Second in a servo's gear train, this piece takes the drive from the motor and steps it down again. It turns freely on a fixed steel pin of 0.6 mm. The deck under it is z = 0, and the pin is the origin.

- At x = +2.925, the motor's acetal pinion: 9 teeth, module 0.15, shift +0.1, teeth from z = 0.9 to 2.0. Ratio 30:9.
- At x = −3.825, a nylon wheel to be driven: 41 teeth, module 0.15, shift −0.1, 6.42 mm across, from z = 0.15 to 0.75. It can lift 0.2 mm, and carries a 2.72 mm pinion on top. Ratio 41:10.

The pressure angle is 25°. A stop stands at z = 2.0; leave 0.2 mm of end play. Two 1 mm screws stand at (0.175, ±3.1). At stall the incoming teeth carry 0.65 N and the outgoing ones 1.8 N. It turns at up to 6,740 rpm, greased. We need 200,000 a year.

The wheel that this gear drives is wide and lies close to the deck, and it would run into a second wheel at the same height. So the small teeth point down and the large ones stand above, with 0.35 mm between the two wheels. If the lower one lifts by its 0.2 mm, they still miss.

The ratios give 30 teeth and 10. At module 0.15 the wheel is 4.77 mm across, which clears the screw threads by 0.22 mm and the driven gear's own pinion by only 0.08 mm. Its face is 0.7 mm, and the whole gear is 1.8 mm high, which leaves the end play.

I mould it in acetal, which slides well on a steel pin and meets nylon at the more heavily loaded mesh. The bore is 0.62 mm. A plain ring stands 0.05 mm beyond the small teeth, so the gear rests on the ring and not on tooth ends. The three gates lie in dimples 0.2 mm deep in the wheel's flat face, where their stubs cannot rub.

The part in build123d (millimetres):

```python
"""First gear. Origin in the middle of the wheel's flat face, small teeth up.

In the servo it stands the other way up, with this face 1.8 above the deck. DECK and LEVELS count from the servo's underside.
"""

import math
from collections import namedtuple
from build123d import *

DECK = 12.3  # top of the gear deck
FIT = 0.02
SEAT_FIT = 0.01  # the plain ring stands this far inside the roots of the small teeth
END_PLAY = 0.2  # over each stack of gears; four sizes at most set it, so it lies between 0.08 and 0.32
ROOM = 0.15  # between what must not meet when the case is screwed shut
LEAD_IN = 0.1
Mesh = namedtuple("Mesh", "module pinion wheel shift face centres")
AXLE_PITCH = 4.2  # centre distance of the last three meshes
MESHES = [
    Mesh(0.15, 9, 30, 0.1, 0.7, 2.925),
    Mesh(0.15, 10, 41, 0.1, 0.6, 3.825),
    Mesh(0.2, 11, 31, 0.3, 1.05, AXLE_PITCH),
    Mesh(0.2, 13, 29, 0.2, 1.7, AXLE_PITCH),
    Mesh(0.25, 11, 23, 0.1, 2.95, AXLE_PITCH),
]
PRESSURE_ANGLE, BACKLASH, ROOT_GAP = 25, 0.03, 0.04
WHEEL_GAP, THRUST_RING_H = END_PLAY + ROOM, 0.05  # a wheel that floats up still clears the next
GATES, GATE_DIMPLE_D, GATE_DIMPLE_DEPTH = 3, 0.75, 0.2  # the gate stubs lie sunk in a ring of dimples
FIRST_GATE_R = 1.25
STACK = [DECK + ROOM + sum(mesh.face + WHEEL_GAP for mesh in MESHES[1:k]) for k in range(1, len(MESHES))]
LEVELS = [STACK[1], *STACK]  # underside of each wheel; the first gear stands pinion down, its wheel level with the third
FIRST_GEAR_TOP = LEVELS[0] + MESHES[0].face
FIRST_PIN_D = 0.6
ON = (Align.CENTER, Align.CENTER, Align.MIN)
UNDER = (Align.CENTER, Align.CENTER, Align.MAX)


def polar(radius, degrees):
    return radius * math.cos(math.radians(degrees)), radius * math.sin(math.radians(degrees))


def mouth(d, size=LEAD_IN):
    """A lead-in chamfer at the current locations, for a hole of diameter d that opens up or down."""
    Cone(d / 2 + size, d / 2 - size, 2 * size, align=ON, mode=Mode.SUBTRACT)
    Cone(d / 2 - size, d / 2 + size, 2 * size, align=UNDER, mode=Mode.SUBTRACT)


def root_radius(module, teeth, shift):
    return module * (teeth / 2 - 1 + shift) - ROOT_GAP


def tip_radius(module, teeth, shift):
    return module * (teeth / 2 + 1 + shift)


def wheel_shift(mesh):
    """The wheel's shift makes up the centre distance."""
    return mesh.centres / mesh.module - (mesh.pinion + mesh.wheel) / 2 - mesh.shift


def gear_outline(module, teeth, shift, turn):
    """Involute teeth with round roots; the middle of one tooth lies at the angle turn."""
    pressure = math.radians(PRESSURE_ANGLE)
    base = module * teeth / 2 * math.cos(pressure)
    root, tip = root_radius(module, teeth, shift), tip_radius(module, teeth, shift)
    foot = max(base, root + 0.35 * module)
    flank = (foot, foot + 0.45 * (tip - foot), tip)
    step = 360 / teeth

    def half_tooth(radius):
        roll = math.acos(base / radius)
        at_pitch = (math.pi / 2 + 2 * shift * math.tan(pressure) - BACKLASH / module / 2) / teeth
        return math.degrees(at_pitch + math.tan(pressure) - pressure - math.tan(roll) + roll)

    rising = [polar(r, -half_tooth(r)) for r in flank]
    falling = [polar(r, half_tooth(r)) for r in reversed(flank)]
    with BuildLine() as tooth:
        ThreePointArc(*rising)
        Line(rising[-1], falling[0])
        ThreePointArc(*falling)
        ThreePointArc(falling[-1], polar(root, step / 2), polar(foot, step - half_tooth(foot)))
    with BuildSketch() as gear:
        make_face([edge.rotate(Axis.Z, turn + k * step) for k in range(teeth) for edge in tooth.edges()])
    return gear.sketch


def pinion_outline(mesh, toward):
    """The pinion of a mesh, with a tooth toward its wheel."""
    return gear_outline(mesh.module, mesh.pinion, mesh.shift, toward)


def wheel_outline(mesh, toward):
    """The wheel of a mesh, with a gap toward its pinion."""
    return gear_outline(mesh.module, mesh.wheel, wheel_shift(mesh), toward + 180 / mesh.wheel)


def gate_dimples(radius):
    """A ring of dimples in the face at z = 0, each deeper than the stub of its gate."""
    with PolarLocations(radius, GATES):
        Cone(GATE_DIMPLE_D / 2, (GATE_DIMPLE_D - GATE_DIMPLE_DEPTH) / 2, GATE_DIMPLE_DEPTH, align=ON, mode=Mode.SUBTRACT)


stage = 0
axle_d = FIRST_PIN_D
driven_from = 0
drives_to = 180
height = FIRST_GEAR_TOP - DECK
gate_radius = FIRST_GATE_R

driven, driving = MESHES[stage], MESHES[stage + 1]
with BuildPart() as gear:
    extrude(wheel_outline(driven, driven_from), amount=driven.face)
    extrude(pinion_outline(driving, drives_to), amount=height - THRUST_RING_H)
    Cylinder(root_radius(driving.module, driving.pinion, driving.shift) - SEAT_FIT, height, align=ON)
    Cylinder((axle_d + FIT) / 2, height, align=ON, mode=Mode.SUBTRACT)
    mouth(axle_d + FIT)
    gate_dimples(gate_radius)

result = gear.part
```
